We need a part to close each end of a robot track's bed, 300 a year. Heights are from the floor, widths from the bed's centre plane.

- Two steel hollow sections, 100 wide and 200 high with 6 mm walls, end against it. They span 129 to 229 on each side and 48 to 248 in height.
- Sheet guards outside them also end here. Their outer faces are at 232 and their top is at 355. Their raw ends must be covered.
- Above the beams, a pleated cover's end frame lies on the inner face, from 295 to 349. Three M5 screws at height 305, at −170, 0 and 170, come through from outside into a strip behind the frame.

The cover pulls only lightly. Keep 30 mm clear of the floor. People walk past this end, in a shop with chips and splashes.

The plate has to shut two tubes, hide the guards' ends and hold a light cover, so one flat piece does it. I laser-cut it from 10 mm S235, which welds directly to the beams, and paint it with the bed.

It is 464 mm wide and reaches 355 mm, flush with the guards. Its lower edge is at 40 mm, which leaves an 8 mm ledge under the beams for a fillet weld and stays clear of the floor. The top and inner edges of the tubes have plate beyond them too.

Three 5.5 mm holes pass the M5 screws. The corners have a 3 mm radius, and both faces get a 0.5 mm chamfer all round, because legs and hands meet this edge.

The part in build123d (millimetres):

```python
"""End plate, drawn lying on its inner face: x is the width from the bed's centre plane, y the height from the floor, and z points out of the bed."""

from collections import namedtuple
from build123d import *

AXES = {"+X": Vector(1, 0, 0), "-X": Vector(-1, 0, 0), "+Y": Vector(0, 1, 0), "-Y": Vector(0, -1, 0), "+Z": Vector(0, 0, 1), "-Z": Vector(0, 0, -1)}
PITCH = {3: 0.5, 4: 0.7, 5: 0.8, 6: 1, 8: 1.25, 10: 1.5, 12: 1.75, 16: 2, 20: 2.5}
CLEAR = {3: 3.4, 4: 4.5, 5: 5.5, 6: 6.6, 8: 9, 10: 11, 12: 13.5, 16: 18}
PLATE_EDGE = 0.5
Holes = namedtuple("Holes", "axis points d depth kind pitch", defaults=("drill", None))


def direction(axis):
    """An axis by its name, or any other way."""
    return AXES[axis] if isinstance(axis, str) else Vector(axis).normalized()


def facing(axis, at=(0, 0, 0)):
    """The plane through a point that looks along an axis."""
    return Plane(at, x_dir=(0, 1, 0) if axis in ("+X", "-X") else (1, 0, 0) if axis in AXES else None, z_dir=direction(axis))


def row(middle, pitch, count):
    return [middle + (k - (count - 1) / 2) * pitch for k in range(count)]


def both(size):
    return (-size, size)


def tap_drill(holes):
    return round(holes.d - (holes.pitch or PITCH[holes.d]) + 1e-6, 1)


def drilled_depth(holes):
    return holes.depth + (2 * (holes.pitch or PITCH[holes.d]) if holes.kind == "tap" else 0)


BED_HALF = 232
BED_TOP = 355
END_T = 10
BEAM_Z = 48


def outline(corners, plane=Plane.XY):
    """A face through (u, v) or (u, v, corner radius)."""
    face = Face(Wire.make_polygon([c[:2] for c in corners]))
    for c in corners:
        if len(c) > 2:
            face = face.fillet_2d(c[2], [face.vertices().sort_by_distance((*c[:2], 0))[0]])
    return plane * (face if face.normal_at().Z > 0 else -face)


def oblong(u, v, r=0, plane=Plane.XY):
    """A rectangle between two sizes each way, with round corners."""
    return outline(corners_of(u, v, r), plane)


def spun(corners):
    return Solid.revolve(outline(corners, Plane.XZ), 360, Axis.Z)


def corners_of(u, v, r=0):
    return [(a, b, r)[:3 if r else 2] for a, b in ((u[0], v[0]), (u[1], v[0]), (u[1], v[1]), (u[0], v[1]))]


def drill(*groups):
    """Threads are plain, at their major diameter; a blind one is drilled two pitches deeper. A blind reamed hole ends in the drill's point."""
    tools = []
    for g in groups:
        steps = [(g.d / 2, -g.depth), (tap_drill(g) / 2, -g.depth), (tap_drill(g) / 2, -drilled_depth(g))] if g.kind == "tap" else [(g.d / 2, -g.depth)]
        tool = spun([(0, 0), (g.d / 2, 0), *steps, (0, steps[-1][1] - 0.3 * g.d * (g.kind == "ream"))])
        tools += [facing(g.axis, p).location * tool for p in g.points]
    add(tools, mode=Mode.SUBTRACT)


def break_plate(p):
    """Chamfers both faces of a flat blank."""
    chamfer(p.faces().filter_by(Plane.XY).edges(), PLATE_EDGE)


BELLOWS_SCREWS_X, BELLOWS_SCREW_Z = row(0, 170, 3), 305
END_HOLES = Holes("+Z", [(x, BELLOWS_SCREW_Z, END_T) for x in BELLOWS_SCREWS_X], CLEAR[5], END_T)


def end_plate_blank():
    return oblong(both(BED_HALF), (BEAM_Z - 8, BED_TOP), 3)


with BuildPart() as p:
    extrude(end_plate_blank(), END_T)
    break_plate(p)
    drill(END_HOLES)

result = p.part
```
